- A service door at the back of a machine bench closes against a 60 mm square post. This part stops the door, gives its lock something to hold, and covers the slit between door and post.
- Datum: the door's outer face, the post's side toward the door, and the sill.
- The post is 631 mm high and stands on the sill. It is taken out rearward for service, with this part on it.
- The door's free edge ends 2 mm from the post. The door is 20 mm deep at its lower flange, which lies 1.6 to 3.1 mm above the sill.
- The lock's axis is 43 mm from the post and 270 mm up. Its cam, 18 mm wide, reaches to 5 mm from the post, and its front lies 22.5 mm behind the door's face. The lock's nut reaches 14 mm from the axis.
- Load: someone pulls at the locked door with 200 N.
- 200 a year, indoors.

One flat strip on the side of the post does all three jobs. It is DC01 sheet, 20 x 2 mm and 630.5 mm long, laser cut, welded to the post and coated with it.

- **Place in depth.** Its front lies 20 mm behind the door's face, so the lower flange comes to rest on it. Its back lies at 22 mm, and the cam turns in behind with 0.5 mm of play.
- **20 mm wide.** The cam gets a hold of 15 mm, while the strip's edge stays 9 mm clear of the lock's nut.
- **2 mm thick.** At worst a pull of 200 N acts on the strip's edge, 20 mm from the post. Spread over some 58 mm of length, that is 200 x 20 x 6 / (58 x 2²) = 103 MPa.
- **Length.** It runs to the top of the post, to cover the slit. It starts 0.5 mm above the sill, so it doesn't scrape when the post is slid in or out.

The model, in build123d:

```python
"""Door keeper. Origin on the door's pivot at the sill, y into the bench, z up: the door's outer face lies at y = -10, the post's side at x = 635."""

from build123d import *

BENCH_L, BENCH_W, BENCH_H = 1480, 1380, 850
TUBE = 60
SILL_Z = 155  # top of the lower rails
LINTEL_Z = BENCH_H - TUBE  # underside of the upper rails
PANEL_T = 2
PANEL_INSET = 3
PACKING = 4
DOOR_PIVOT = 10
DOOR_FLANGE = 20
OIL_DOOR_H = LINTEL_Z - SILL_Z
OIL_DOOR = Pos(-TUBE - 5 - DOOR_PIVOT, BENCH_W - PANEL_INSET - DOOR_PIVOT, SILL_Z) * Rot(0, 0, 180)


def block(x, y, z, mode=Mode.ADD):
    """A box between two values on each axis."""
    with Locations((sum(x) / 2, sum(y) / 2, sum(z) / 2)):
        Box(abs(x[1] - x[0]), abs(y[1] - y[0]), abs(z[1] - z[0]), mode=mode)


with BuildPart() as keeper:
    post = (OIL_DOOR.inverse() * Pos(TUBE / 2 - BENCH_L / 2, 0, 0)).position.X
    block((post - 20, post), (DOOR_FLANGE - DOOR_PIVOT, DOOR_FLANGE - DOOR_PIVOT + PANEL_T), (0.5, OIL_DOOR_H - PACKING))

result = keeper.part
```
